This part is the housing round a small servo motor's stator. It also sets the distance between the two end shields, and the rotor has only 0.4 mm of air gap. Dimensions run from the front shield's face, on the motor's axis.

- Front shield: spigot 34.98 mm, 1.5 long. A 2.5 mm dowel at radius 19.3, at 30 degrees, stands 2 mm proud.
- Rear shield: face at 37.5, spigot 36.98 mm, 1.5 long.
- Stator: 36.95 mm in diameter, from 5.5 to 30.5. Its windings, 33 mm across, reach 3 mm further at each end.
- Terminal board: a tab 2.5 mm wide, reaching radius 19.8 at 30 degrees, from 33.5 to 34.7. It sets the stator's angle.
- Outside: screw heads leave a clear circle of 40.5 mm.

Two M3 screws outside the part pull the shields together with about 3.7 kN in all. The stator's torque is 0.63 N m at peak, and its heat must get out. Yearly need: 1,500.

The air gap decides how this is made. Both spigots and the stator must share one axis, so I turn the frame from 6061 tube and cut both bores in one chucking, from the rear. Aluminium also carries the stator's heat outward.

The main bore is 37 mm. It takes the stator with 0.05 mm for adhesive, and further back the rear shield's spigot. At 5.5 mm from the front it steps down to 35 mm. The step is the stator's stop, and the smaller bore takes the front spigot.

With 40 mm outside, the wall is 1.5 mm round the stator. The chamfered rear end face has 106 mm² left, so the screws' 3.7 kN press it with 35 MPa.

Two notches 2.7 mm wide lie at 30 degrees. The front one, 2.5 mm deep, takes the dowel, which holds the torque with 0.63 / 0.0193 = 33 N. The rear one, 4.3 mm deep, takes the terminal board's tab.

CAD program (FreeCAD, mm):

```python
"""Motor frame."""

import math
import FreeCAD as App
import Part
from FreeCAD import Vector

EDGE = 0.3  # broken edges
FRAME = 40
FRAME_L, FRAME_STEP_D, FRAME_STEP = 37.5, 35, 5.5
KEY_ANGLE = 30
KEY_NOTCH_W = 2.7
KEY_NOTCH = 2.5
STATOR_NOTCH = 4.3
STATOR_D = 37


def chamfered(profile):
    """A turned outline of (diameter, z) or (diameter, z, chamfer), as plain (diameter, z)."""
    out = []
    for before, (d, z, *size), after in zip(profile[-1:] + profile[:-1], profile, profile[1:] + profile[:1]):
        for other in (before, after) if size else ():
            share = size[0] / math.hypot((other[0] - d) / 2, other[1] - z)
            out.append((d + (other[0] - d) * share, z + (other[1] - z) * share))
        out += [] if size else [(d, z)]
    return out


def half_section(profile):
    """The face of a turned piece, to revolve about z."""
    points = [Vector(d / 2, 0, z) for d, z in chamfered(profile)]
    return Part.Face(Part.makePolygon(points + points[:1]))


def motor_frame_profile():
    return [(FRAME_STEP_D, 0, EDGE), (FRAME, 0, EDGE), (FRAME, FRAME_L, EDGE), (STATOR_D, FRAME_L, EDGE), (STATOR_D, FRAME_STEP), (FRAME_STEP_D, FRAME_STEP)]


frame = half_section(motor_frame_profile()).revolve(Vector(0, 0, 0), Vector(0, 0, 1), 360)
for z, depth in ((0, KEY_NOTCH), (FRAME_L - STATOR_NOTCH, STATOR_NOTCH)):  # for the dowel, and for the stator's tab
    notch = Part.makeBox(FRAME, KEY_NOTCH_W, depth, Vector(0, -KEY_NOTCH_W / 2, z))
    notch.rotate(Vector(0, 0, 0), Vector(0, 0, 1), KEY_ANGLE)
    frame = frame.cut(notch)

result = frame.removeSplitter()
Part.show(result)
```
